- A crankshaft that drives six tine arms hangs from this beam.
- Datum: the crank axis at the machine's middle; y is to the right.
- Five bearing blocks: their feet, 26 mm thick along y, lie level 137 mm above the axis at y = -420, -210, -30, 210 and 420. Each has two M12 threads, 33 mm ahead of and behind the axis, and an 8 mm dowel between them.
- The blocks must line up, but find their own places along the shaft.
- A chain passes at y = -11 to 11, up to 134 mm above the axis.
- A speed sensor, M12 × 1, points down at y = 142.
- The beam is welded between side plates whose inner faces are at y = ±640, and to two 8 mm masts at y = ±271 that enter from above.
- Room up to 225 mm above the axis.
- An arm overhanging at y = 525 may push up with 5 kN.
- 150 a year.

The overhung arm levers on the last two bearings: 5 kN × 315 / 210 = 7.5 kN at the outermost block. Between mast and side plate that bends the beam with about 670 N m.

I choose an open channel of 8 mm S235, 130 mm wide with 60 mm lips, laser-cut and bent. Its lips point up, so the masts can drop in and fill it against twisting, and the block screws stay within reach. At the outer block, with its holes and milled seat taken off, the stress is about 52 MPa.

Welding distorts the channel, so the five seats are milled afterwards in one line, 1.5 mm deep. The dowels sit in slots that run along the beam: they fix each block across the shaft, but leave it free along it.

The middle seat is widened over the chain, which raises the gap there from 1.6 to about 3 mm.

CAD program (OpenSCAD, mm):

```openscad
// Top beam. x points to the rear, y to the right, z up; the origin is at the machine's middle on the beam's unmilled underside, 135.5 mm above the crank axis.

$fn = 96;

PLATE = 8;  // frames
PLATE_BEND = 10;
CLEAR_12 = 13.5;  // clearance hole
STRUT_Y = 30;
HEAD_HALF = 648;
ARM_PITCH = 210;
WEB = 20;
WEB_GAP = 27;
BLOCK_BOLTS = 33;
BLOCK_SEAT = 1.5;
BLOCK_SEAT_HALF = 16;
DOWEL_SLOT = [8.05, 14];
BLOCK_YS = [-2 * ARM_PITCH, -ARM_PITCH, -STRUT_Y, ARM_PITCH, 2 * ARM_PITCH];
SENSOR_Y = ARM_PITCH / 2 + WEB_GAP + WEB / 2;
SIDES = [-1, 1];  // ahead of the crank axis, behind it

BEAM_HALF_WIDTH = 65;
BEAM_HEIGHT = 60;
eps = 0.01;

module drill(d, at) {
    translate([at[0], at[1], -1])
        cylinder(d = d, h = PLATE + 2);
}

// A slot along y, through the web of the beam.
module slot(at, length, width) {
    hull()
        for (s = SIDES)
            drill(width, [at[0], at[1] + s * (length - width) / 2]);
}

// The area around which the sheet is bent, less the bend radius.
module bend_core() {
    reach = PLATE + PLATE_BEND;
    translate([-BEAM_HALF_WIDTH + reach, reach])
        square([2 * (BEAM_HALF_WIDTH - reach), BEAM_HEIGHT]);
}

module channel_section() {
    intersection() {
        difference() {
            offset(r = PLATE + PLATE_BEND) bend_core();
            offset(r = PLATE_BEND) bend_core();
        }
        translate([-BEAM_HALF_WIDTH - 1, -1])
            square([2 * BEAM_HALF_WIDTH + 2, BEAM_HEIGHT + 1]);
    }
}

// As it is bent and welded in.
module top_beam_blank() {
    half = HEAD_HALF - PLATE;
    difference() {
        rotate([90, 0, 0])
            linear_extrude(2 * half, center = true)
                channel_section();
        for (s = SIDES, y = BLOCK_YS)
            drill(CLEAR_12, [s * BLOCK_BOLTS, y]);
        drill(12.5, [0, SENSOR_Y]);
    }
}

// Seats and dowel slots line up the bearing blocks, and let each find its own place along the crankshaft.
module top_beam() {
    difference() {
        top_beam_blank();
        for (y = BLOCK_YS) {
            y0 = y - BLOCK_SEAT_HALF;
            y1 = (y == -STRUT_Y ? 0 : y) + BLOCK_SEAT_HALF;  // the middle one also makes room for the chain
            translate([-BEAM_HALF_WIDTH - eps, y0, -1])
                cube([2 * (BEAM_HALF_WIDTH + eps), y1 - y0, BLOCK_SEAT + 1]);
            slot([0, y], DOWEL_SLOT[1], DOWEL_SLOT[0]);
        }
    }
}

top_beam();
```
